A robot turns on a hollow reducer, and its cables rise through the middle. This part keeps them apart from the turning parts and from the grease. Heights are from the face of the fixed foot on which the reducer sits.

- Foot: a 55 H7 bore on the axis, 20 mm deep, open below.
- Reducer: its input shaft turns at up to 640 rpm round the part, with a 58 mm bore from 8 to 86.
- Turret: it turns ±170° at up to 104°/s and carries a 55 x 72 x 8 lip seal between 101 and 109. Its opening above the seal is 58 mm wide and ends at 128.
- Cables: a 35 mm sheath, guided at each end by a bush that is pressed into a 46 mm bore.
- No grease may leak, and the seal must last the robot's life without the part being changed.

120 a year.

The seal, the foot and the bushes fix the diameters at 55 and 46 mm. Between them is a wall of 4.5 mm, and 1.5 mm stays clear inside the turning input shaft.

I turn it from C45, as this steel can be hardened where the lip runs. That track is induction hardened and plunge ground. The lip moves at only about 0.05 m/s, but a soft track would still groove.

The sleeve is 136 mm long, from the lower end of the foot's bore to 116 mm above the face. The lower 20 mm are 0.08 mm over size and are pressed into the foot, which holds the sleeve and closes the joint. A collar, 62 mm across and 4 thick, stops it on the foot's face, below the input shaft.

The top 5 mm taper to 51 mm, so the turret's seal slides on without turning its lip. A wide chamfer at the bore's lower end leads in the bush.

CAD program (FreeCAD, mm):

```python
"""Cable sleeve. z = 0 is its lower end, 20 mm below the foot's face; J1_FACE and SLEEVE_TOP are heights above the foot's underside, which lies 30 mm below that face."""

import FreeCAD as App
import Part
from FreeCAD import Vector

SHRINK_FIT = 0.04
FOOT_RELIEF = (200, 10)
J1_FACE = 30
SLEEVE_D = 55
SLEEVE_BORE = 46
SLEEVE_TOP = 146


def lathe(profile):
    """A profile of (radius, z) revolved about z."""
    points = [Vector(r, 0, z) for r, z in profile]
    face = Part.Face(Part.makePolygon(points + points[:1]))
    return face.revolve(Vector(0, 0, 0), Vector(0, 0, 1), 360)


SLEEVE_L = SLEEVE_TOP - FOOT_RELIEF[1]
SLEEVE_SEAT_L, SLEEVE_SEAT_R, SLEEVE_R, SLEEVE_IN = J1_FACE - FOOT_RELIEF[1], SLEEVE_D / 2 + SHRINK_FIT, SLEEVE_D / 2, SLEEVE_BORE / 2
SLEEVE = [(SLEEVE_IN + 2, 0), (SLEEVE_SEAT_R - 0.5, 0), (SLEEVE_SEAT_R, 1.5), (SLEEVE_SEAT_R, SLEEVE_SEAT_L), (SLEEVE_R + 3.5, SLEEVE_SEAT_L), (SLEEVE_R + 3.5, SLEEVE_SEAT_L + 4), (SLEEVE_R, SLEEVE_SEAT_L + 4),
          (SLEEVE_R, SLEEVE_L - 5), (SLEEVE_R - 2, SLEEVE_L), (SLEEVE_IN + 0.5, SLEEVE_L), (SLEEVE_IN, SLEEVE_L - 0.5), (SLEEVE_IN, 4)]  # pressed in from above, to its collar; the cone leads the seal on, as ISO 6194 asks


result = lathe(SLEEVE)
Part.show(result)
```
